A three-finger robot gripper needs its housing: it carries the fingers in front and covers motors and a circuit board.

Datum: the shoulder of the rear ring, z forward; angles from +x.
- Rear ring: 86 mm across, spigot 80.94 x 6 with a notch 18 mm wide at 90 and 270 degrees, from z = 1.5 forward, for the ends of two finger motors; M2.5 threads at z = 3.5 and 0, 60, 120, 240 and 300 degrees.
- The fingers stand on a flat at z = 44, with M2.5 screws at (-8, ±6), (±6, 25.5) and (±6, -25.5).
- Their motors, 17 x 37 mm, hang behind at (-13.5, 0) and (0, ±31). Each has a 6 mm boss and two M2 screws 12 mm apart, square to the radius.
- A 20 mm motor passes through at (26.6, 0), with a flat lead 4.5 wide on its far side. The lead returns through a 7.5 x 3 mm grommet at 35 degrees, z = 18.
- A tower is screwed on from behind by M3 at (11, ±7).
- Each finger can load its foot with 2.6 N m.
- Five a year.

Everything hangs on the front, so front and wall are one cup of 6061, turned to 86 mm and then drilled and milled.

The front is 4 mm thick. That gives the finger screws nearly nine turns of M2.5 thread, and still lets the motors' countersunk M2 screws and the tower's M3 pass. Each finger motor is located by its boss in a reamed 6 mm hole, so that its shaft stands true to the finger.

The wall is 2.5 mm. The two outer motors reach a radius of 39.5, and the inside is at 40.5, which leaves 1 mm. The open end slides over the ring's spigot with 0.06 mm of play, 0.03 a side, and five radial screws hold it.

The large motor passes a 20.6 mm hole. A smaller one breaks into it, so that its flat lead can slip through as the shell is lowered. The lead comes back in by an oblong slot. The rim has a notch, 22 mm wide and 4 deep, at 180 degrees.

CAD program (build123d, mm):

```python
"""Hand shell. The shoulder of the rear ring, the brief's z = 0, lies at z = 33 here."""

import math
from typing import NamedTuple
from build123d import *

HAND_D = 86
SHELL_START = 33
SHELL_END = 77
SHELL_WALL = 2.5
SHELL_FRONT = 4
SHELL_SCREW_Z = 36.5
ROLL_MODULE = 0.7
ROLL_TEETH = 57
PINION_TEETH = 19
FLAT_LEAD_WAY, FLAT_LEAD_ANGLE, FLAT_LEAD_Z, GROMMET_SLOT = 5.5, 35, 51, (7.5, 3)  # for the roll motor's lead, 4.5 wide
ROOT_Z, ROOTS = 93, ((180, 26), (270, 43.5), (90, 43.5))  # each finger's direction and distance from the axis
WORM_MODULE = 0.7
WHEEL_TEETH = 26
WORM_D = 6.8
FINGER_UNIT = (16, 19, 2)  # lengths of a finger drive's four-stage spur gearhead, coreless motor and magnetic encoder
FINGER_MOTOR, ROLL_MOTOR = (17, sum(FINGER_UNIT), 12, 3, 10), (20, 52, 15, 4, 11)  # diameter, length, screws apart, shaft and its length
Z = Vector(0, 0, 1)
PITCH = {2: 0.4, 2.5: 0.45, 3: 0.5, 4: 0.7, 5: 0.8, 6: 1, 8: 1.25}
CLEARANCE = {2: 2.4, 2.5: 2.9, 3: 3.4, 4: 4.5, 5: 5.5, 6: 6.6, 8: 8.4}
CAP_HEAD = {2: 3.8, 2.5: 4.5, 3: 5.5, 4: 7, 5: 8.5, 6: 10}
CUT = Mode.SUBTRACT


class Holes(NamedTuple):
    """Like holes that open toward out. kind: drill, tap, ream, bore (a bearing's or pilot's seat) or recess."""
    kind: str
    d: float
    out: Vector
    at: list
    depth: float
    blind: bool = False
    sink: float = 0  # countersink or lead-in, across
    head: tuple = (0, 0)  # counterbore, across and deep
    rise: float = 0  # metal that stands above the mouth


def sin(degrees):
    return math.sin(math.radians(degrees))


def cos(degrees):
    return math.cos(math.radians(degrees))


def tan(degrees):
    return math.tan(math.radians(degrees))


def polar(radius, angle):
    return radius * cos(angle), radius * sin(angle)


def circle_of(d, angles, z=0):
    return [(*polar(d / 2, a), z) for a in angles]


def tapped(d, out, at, depth, blind=False):
    return Holes("tap", d, out, at, depth, blind)


def clear(d, out, at, depth, sunk=0, rise=0):
    return Holes("drill", CLEARANCE[d], out, at, depth, head=(CAP_HEAD[d] + 0.5, sunk) if sunk else (0, 0), rise=rise)


def countersunk(d, out, at, depth, across=None):
    return Holes("drill", CLEARANCE[d], out, at, depth, sink=across or 2.24 * d)


def pilot_depth(holes):
    """How deep the drill's full diameter goes."""
    return holes.depth + {"tap": 1.6 * PITCH.get(holes.d, 0), "ream": 0.6}.get(holes.kind, 0) * holes.blind


def pilot_d(holes):
    return holes.d - {"tap": PITCH.get(holes.d, 0), "ream": 0.2}.get(holes.kind, 0)


def section(points):
    """A half section in the XZ plane from (radius, z) corners; a third number chamfers that corner."""
    path = []
    for before, (r, z, *edge), after in zip([points[-1], *points], points, [*points[1:], points[0]]):
        here = Vector(r, 0, z)
        path += [here + (Vector(p[0], 0, p[1]) - here).normalized() * edge[0] for p in (before, after)] if edge else [here]
    return Face(Wire.make_polygon(path))


def drill(*patterns):
    """Cuts hole patterns from the part that is being built."""
    for holes in patterns:
        r, (head, sunk), top = holes.d / 2, holes.head, holes.rise
        mouth = [(head / 2, top), (head / 2, -sunk), (r, -sunk)] if head else [(r, top)]
        if holes.sink:
            mouth = [(holes.sink / 2, 0), (r, r - holes.sink / 2)]
        end = [(r, -holes.depth), (0, -holes.depth)]
        if holes.blind and holes.kind in ("tap", "ream", "drill"):
            core, deep = pilot_d(holes) / 2, pilot_depth(holes)
            end = [*dict.fromkeys([(r, -holes.depth), (core, -holes.depth), (core, -deep)]), (0, -deep - core / tan(59))]
        cutter = Solid.revolve(section([(0, top), *mouth, *end]), 360, Axis.Z)
        with Locations(*[Plane(origin=p, z_dir=holes.out).location for p in holes.at]):
            add(cutter, mode=CUT)


def moved(frame, points):
    return [tuple((frame * Pos(*p)).position) for p in points]


def at_z(points, z):
    return [(x, y, z) for x, y, *_ in points]


def gear_motor_holes(motor):
    return Holes("recess", 2, Z, circle_of(motor[2], (90, 270)), 3)


ROLL_CENTRES = ROLL_MODULE * (ROLL_TEETH + PINION_TEETH) / 2
SHELL_R = HAND_D / 2 - SHELL_WALL
SHELL_SCREWS = (0, 60, 120, 240, 300)
FINGERS = [Rot(0, 0, way) * Pos(out, 0, ROOT_Z) * Rot(90, 0, 0) for way, out in ROOTS]
WORM_X = -(WORM_MODULE * WHEEL_TEETH + WORM_D) / 2
KNUCKLE_LOW = SHELL_END - ROOT_Z
FINGER_MOTORS = [finger * Pos(WORM_X, KNUCKLE_LOW - SHELL_FRONT, 0) * Rot(-90, 0, 0) for finger in FINGERS]
KNUCKLE_SCREWS = [(-18, KNUCKLE_LOW, z) for z in (-6, 6)]
TOWER_SCREWS = [(11, y, SHELL_END) for y in (-7, 7)]
SHELL_PROFILE = [(SHELL_R, SHELL_START, 0.4), (HAND_D / 2, SHELL_START), (HAND_D / 2, SHELL_END, 2), (0, SHELL_END), (0, SHELL_END - SHELL_FRONT), (SHELL_R, SHELL_END - SHELL_FRONT)]
FINGER_MOTOR_SCREWS = countersunk(2, Z, at_z([p for m in FINGER_MOTORS for p in moved(m, gear_motor_holes(FINGER_MOTOR).at)], SHELL_END), SHELL_FRONT)
TOWER_FEET = clear(3, Z, TOWER_SCREWS, SHELL_FRONT)
SHELL_RIM_HOLES = [clear(2.5, Vector(*polar(1, a)), circle_of(HAND_D, [a], SHELL_SCREW_Z), SHELL_WALL + 0.5) for a in SHELL_SCREWS]
GROMMET_SLOT_AT = Plane(origin=(*polar(HAND_D / 2, FLAT_LEAD_ANGLE), FLAT_LEAD_Z), x_dir=polar(1, FLAT_LEAD_ANGLE + 90), z_dir=polar(1, FLAT_LEAD_ANGLE))
SHELL_HOLES = [Holes("ream", 2 * FINGER_MOTOR[3], Z, at_z([tuple(m.position) for m in FINGER_MOTORS], SHELL_END), SHELL_FRONT), FINGER_MOTOR_SCREWS, TOWER_FEET,
               tapped(2.5, Z, [p for finger in FINGERS for p in moved(finger, KNUCKLE_SCREWS)], SHELL_FRONT),
               Holes("recess", FLAT_LEAD_WAY + 0.5, Z, [(ROLL_CENTRES + ROLL_MOTOR[0] / 2 - 1, 0, SHELL_END)], SHELL_FRONT),  # the lead passes here as the shell is lowered
               Holes("recess", ROLL_MOTOR[0] + 0.6, Z, [(ROLL_CENTRES, 0, SHELL_END)], SHELL_FRONT), *SHELL_RIM_HOLES]
NOTCH_W, NOTCH_DEPTH = 22, 4

with BuildPart() as shell:
    revolve(section(SHELL_PROFILE), Axis.Z)
    with BuildSketch(Plane.YZ.offset(-HAND_D / 2)):  # notch in the rim
        with Locations((0, SHELL_START)):
            RectangleRounded(NOTCH_W, 2 * NOTCH_DEPTH, 2.2)
    extrude(amount=6, mode=CUT)
    with BuildSketch(GROMMET_SLOT_AT):
        SlotOverall(*GROMMET_SLOT)
    extrude(amount=-SHELL_WALL - 0.5, mode=CUT)
    drill(*SHELL_HOLES)

result = shell.part
```
